Between the coils of a 200 V servo motor and each end of its steel core lies an insulating part, two a motor and 40,000 a year. Take the core's end face as datum. The core has twelve teeth 3.8 mm wide, the first at 15 degrees, slot mouths of 2.2 mm, a 28.8 mm bore, and two 1.3 mm holes on a 49.4 mm circle, at 15 and 165 degrees. Slot films 0.25 mm thick stand out 0.7 mm. A needle winds 120 turns on each tooth between radii of 15.45 and 22.65 mm, and must keep a 1.5 mm lane between neighbours. At the rear end, each tooth needs two 0.6 mm terminal pins at radius 23.4 mm, 2.6 mm apart, and a ring-shaped circuit board rests 5.6 mm from the core. All must stay within the housing's 53 mm bore and, more than 1.3 mm from the core, within 49.5 mm across; the height limit is 6.5 mm, but only 3.5 mm inside a 35 mm circle, where the front bearing's retainer and its screws reach toward the core. The winding runs hot and is potted afterwards.

Twelve bobbin ends in one piece call for moulding, and flame-retardant nylon flows into their thin walls and bears the winding's heat.

A plate 0.8 mm thick follows the core's slots and surrounds the ends of the films. On each tooth a bridge 1.3 mm high with rounded edges lifts the wire off the steel and the film's cut edge. Two cheeks hold the turns. The coil grows toward the outside, where it stands 4.4 mm high, so the outer cheek is 4.5 mm and the inner one only 2.6 mm. They narrow upward, which keeps the needle's lane open and helps the part leave the mould.

A boss behind the outer cheek has two holes of 0.56 mm, so the pins press in with 0.04 mm. From it a post rises to 5.6 mm and carries the board.

Two 1.2 mm pegs fix the angle. They lie in mirror image, so the same part fits both ends, and one mould is enough.

The part in FreeCAD (millimetres):

```python
"""End insulator. One lies on each end of the stack, which is z = 0; the rear one takes the terminal pins"""

import FreeCAD as App
import Part
from FreeCAD import Vector
from math import cos, radians, sin, tan

SLOTS = 12
STATOR_BORE = 28.8
TOOTH_W, SHOE_BACK, SLOT_FLOOR, SLOT_MOUTH = 3.8, 15.2, 22.9, 2.2
NEEDLE_LANE = 1.5
LINER = 0.25
INSULATOR_D, INSULATOR_BORE, INSULATOR_T, END_CAP, END_CAP_R = 51.6, 29.1, 0.8, 1.3, 0.45
CHEEK_T, INNER_CHEEK, OUTER_CHEEK, POST_H = 0.85, 2.6, 4.5, 5.6
PEG_D = 1.2
PEG_H = 1.5
PEG_CIRCLE = 49.4
PIN_D = 0.6
PIN_X = 23.4
PIN_PITCH = 2.6
PIN_PRESS = 0.04
PIN_BOSS_T, PIN_BOSS_W = 1.55, 4.4
COIL_FROM, COIL_TO, COIL_BORE = SHOE_BACK + LINER, SLOT_FLOOR - LINER, TOOTH_W + 2 * LINER
SLOT_PITCH = 360 / SLOTS
ORIGIN, Z_AXIS = Vector(0, 0, 0), Vector(0, 0, 1)


def polar(radius, angle):
    return radius * cos(radians(angle)), radius * sin(radians(angle))


def turned(x, y, angle):
    c, s = polar(1, angle)
    return x * c - y * s, x * s + y * c


TOOTH_ANGLES = [SLOT_PITCH * (k + 0.5) for k in range(SLOTS)]
TOOTH_PINS = [(PIN_X, side * PIN_PITCH / 2) for side in (-1, 1)]
STATOR_PINS = [turned(x, y, a) for a in TOOTH_ANGLES for x, y in TOOTH_PINS]
STACK_PEGS = [polar(PEG_CIRCLE / 2, a) for a in (TOOTH_ANGLES[0], 180 - TOOTH_ANGLES[0])]


def section(*corners):
    """A face in XY through corners (u, v) or (u, v, radius)."""
    points = [Vector(c[0], c[1], 0) for c in corners]
    bends = []
    for k, corner in enumerate(corners):
        point = points[k]
        if len(corner) == 2:
            bends.append((point, point, point))
            continue
        radius = corner[2]
        back = (points[k - 1] - point).normalize()
        ahead = (points[(k + 1) % len(points)] - point).normalize()
        half = back.getAngle(ahead) / 2
        start = point + back * (radius / tan(half))
        middle = point + (back + ahead).normalize() * (radius / sin(half) - radius)
        end = point + ahead * (radius / tan(half))
        bends.append((start, middle, end))
    edges = []
    for k, (start, middle, end) in enumerate(bends):
        edges.append(Part.makeLine(bends[k - 1][2], start))
        if len(corners[k]) == 3:
            edges.append(Part.Arc(start, middle, end).toShape())
    return Part.Face(Part.Wire(edges))


def beside_gap(x, gap):
    """How far from a tooth's middle, at x along it, a gap of that width in the slot's middle begins."""
    half = radians(SLOT_PITCH / 2)
    return (x * sin(half) - gap / 2) / cos(half)


def slot_wall(inset, reach):
    """Corners of a slot that lies along +x, from behind one shoe round to the other. reach: where they begin, from the tooth's middle."""
    shoe, flank, floor, radius = SHOE_BACK + inset, TOOTH_W / 2 + inset, SLOT_FLOOR - inset, 2 * LINER - inset
    on_tooth = lambda along, across: turned(along, -across, SLOT_PITCH / 2)
    side = [on_tooth(shoe, reach), (*on_tooth(shoe, flank), radius), (*on_tooth(floor, flank), radius)]
    return [*side, (floor / cos(radians(SLOT_PITCH / 2)), 0, radius), *[(c[0], -c[1], *c[2:]) for c in reversed(side)]]


def slot_corners():
    """The slot with its mouth."""
    mouth = STATOR_BORE / 2 - 0.6
    return [(mouth, SLOT_MOUTH / 2), *slot_wall(0, beside_gap(SHOE_BACK, SLOT_MOUTH)), (mouth, -SLOT_MOUTH / 2)]


def slotted(outside, bore, thick):
    slot = section(*slot_corners()).extrude(Vector(0, 0, thick))
    ring = Part.makeCylinder(outside / 2, thick).cut(Part.makeCylinder(bore / 2, thick))
    return ring.cut([slot.rotated(ORIGIN, Z_AXIS, k * SLOT_PITCH) for k in range(SLOTS)])


def tooth_cap():
    """What an end insulator carries on the tooth along +x."""
    inner, outer = beside_gap(COIL_FROM - CHEEK_T, NEEDLE_LANE) - 0.1, beside_gap(COIL_TO, NEEDLE_LANE) - 0.2
    # drawn with x across the tooth, y up and z along it, then turned into place
    # the bridge under the turns covers the ends of both liners
    bridge = section((-COIL_BORE / 2, INSULATOR_T), (COIL_BORE / 2, INSULATOR_T),
                     (COIL_BORE / 2, END_CAP, END_CAP_R), (-COIL_BORE / 2, END_CAP, END_CAP_R))
    bridge.translate(Vector(0, 0, COIL_FROM - CHEEK_T / 2))
    bridge = bridge.extrude(Vector(0, 0, COIL_TO - COIL_FROM + CHEEK_T))
    # two cheeks, the boss for the pins, and the post that carries the connection ring
    walls = []
    for x, thick, foot, top, height in ((COIL_FROM - CHEEK_T, CHEEK_T, inner, 2.5, INNER_CHEEK), (COIL_TO, CHEEK_T, outer, 2.8, OUTER_CHEEK),
                                        (COIL_TO, PIN_BOSS_T, PIN_BOSS_W / 2 + 0.1, PIN_BOSS_W / 2, OUTER_CHEEK), (COIL_TO, PIN_BOSS_T, 0.6, 0.5, POST_H)):
        lean = 0.01 * (height - INSULATOR_T)
        walls.append(Part.makeWedge(-foot, INSULATOR_T, x, x + lean, -top,
                                    foot, height, x + thick, x + thick - lean, top))
    return bridge.multiFuse(walls).removeSplitter().rotated(ORIGIN, Vector(1, 1, 1), 120)


def stack_peg(x, y):
    peg = Part.makeCylinder(PEG_D / 2, PEG_H, Vector(x, y, -PEG_H))
    return peg.makeChamfer(0.2, [e for e in peg.Edges if e.CenterOfMass.z < -PEG_H + 0.01])


cap = tooth_cap()
caps = [cap.rotated(ORIGIN, Z_AXIS, a) for a in TOOTH_ANGLES]
pegs = [stack_peg(x, y) for x, y in STACK_PEGS]
insulator = slotted(INSULATOR_D, INSULATOR_BORE, INSULATOR_T).multiFuse(caps + pegs).removeSplitter()
holes = [Part.makeCylinder((PIN_D - PIN_PRESS) / 2, OUTER_CHEEK - END_CAP, Vector(x, y, END_CAP)) for x, y in STATOR_PINS]
insulator = insulator.cut(holes)

result = insulator
Part.show(result)
```
